Inside each robot arm a core carries the arm's plastic shells from the shoulder shaft to the bent forearm. Datum is the shoulder axis; dimensions are forward and down. The shaft ends in a 42 mm flange with four M4 threads on a 30 mm circle, at 45 degrees. A cable connector of 5.8 by 4 mm passes through the middle. The shells are screwed on with M4 at (0, 45), (11, 120), (21, 182) and (99, 233). They leave 40 mm free round the axis and 25 mm round each of the last two screws. A visitor may push the arm's tip, at (185, 309), with 100 N in any direction. Left and right arms should share the part. 160 a year.

A push sideways, across the plate, governs. At the lower pair of flange screws, 298 mm above the tip, it bends the plate with 29.8 N m. The plate is 47 mm wide there, less two 4.5 mm holes. At 6 mm thick that gives about 131 MPa, with no help from the shells. The tip also lies 185 mm forward, so the same push twists the plate with 18.5 N m, which adds about 45 MPa of shear. Together they come to about 152 MPa, and 6061-T6 yields at about 240. At 4 mm it would be about 340 and the arm would stay bent. In its own plane the plate is far stronger.

So it is a flat 6 mm laser-cut piece, with no further operation. The outline runs round circles of 24 mm radius at the shoulder, 18 at the elbow screw and 11 at the forearm screw, which tapers it as the moment falls.

All screw holes are 4.5 mm, and a 12 mm hole passes the connector. Being flat, it turns over for the other arm.

The part in CadQuery (millimetres):

```python
"""Arm spine. The shoulder axis lies at X 73, Y 1230; forward is -X and down is -Y."""

import math
import cadquery as cq

SHOULDER_Y, SHOULDER_Z = 73, 1230
CLEAR = {3: 3.4, 4: 4.5, 5: 5.5, 6: 6.6, 8: 9, 10: 11}
SPINE_WAY = 12
SPINE_T = 6
FLANGE_PCD = 30
ARM_SCREWS = [(73, 1185), (62, 1110), (52, 1048)]
FOREARM_SCREW = (-26, 997)


def belt(circles):
    """A closed run of lines and arcs, anticlockwise round circles (u, v, radius)."""
    normals = []
    for (u0, v0, r0), (u1, v1, r1) in zip(circles, [*circles[1:], circles[0]]):
        normals.append(math.atan2(v1 - v0, u1 - u0) - math.acos((r0 - r1) / math.hypot(u1 - u0, v1 - v0)))
    at = lambda k, a: (circles[k][0] + circles[k][2] * math.cos(a), circles[k][1] + circles[k][2] * math.sin(a))
    outline = cq.Workplane("XY").moveTo(*at(0, normals[-1]))
    for k, (a, b) in enumerate(zip([normals[-1], *normals], normals)):
        sweep = (b - a) % math.tau
        outline = outline.threePointArc(at(k, a + sweep / 2), at(k, b)).lineTo(*at((k + 1) % len(circles), b))
    return outline.close()


def circle_of(pcd, count, start=0):
    return [(pcd / 2 * math.cos(a), pcd / 2 * math.sin(a)) for a in (math.radians(start + 360 * k / count) for k in range(count))]


t = SPINE_T
flange_screws = [(SHOULDER_Y + u, SHOULDER_Z + v) for u, v in circle_of(FLANGE_PCD, 4, 45)]

upper_arm = belt([(SHOULDER_Y, SHOULDER_Z, 24), (*ARM_SCREWS[-1], 18)]).extrude(t)
forearm = belt([(*ARM_SCREWS[-1], 18), (*FOREARM_SCREW, 11)]).extrude(t)

result = (
    upper_arm.union(forearm)
    .faces(">Z").workplane(origin=(0, 0, t))
    .pushPoints([(SHOULDER_Y, SHOULDER_Z)])
    .hole(SPINE_WAY)
    .faces(">Z").workplane(origin=(0, 0, t))
    .pushPoints([*ARM_SCREWS, FOREARM_SCREW, *flange_screws])
    .hole(CLEAR[4])
)
```
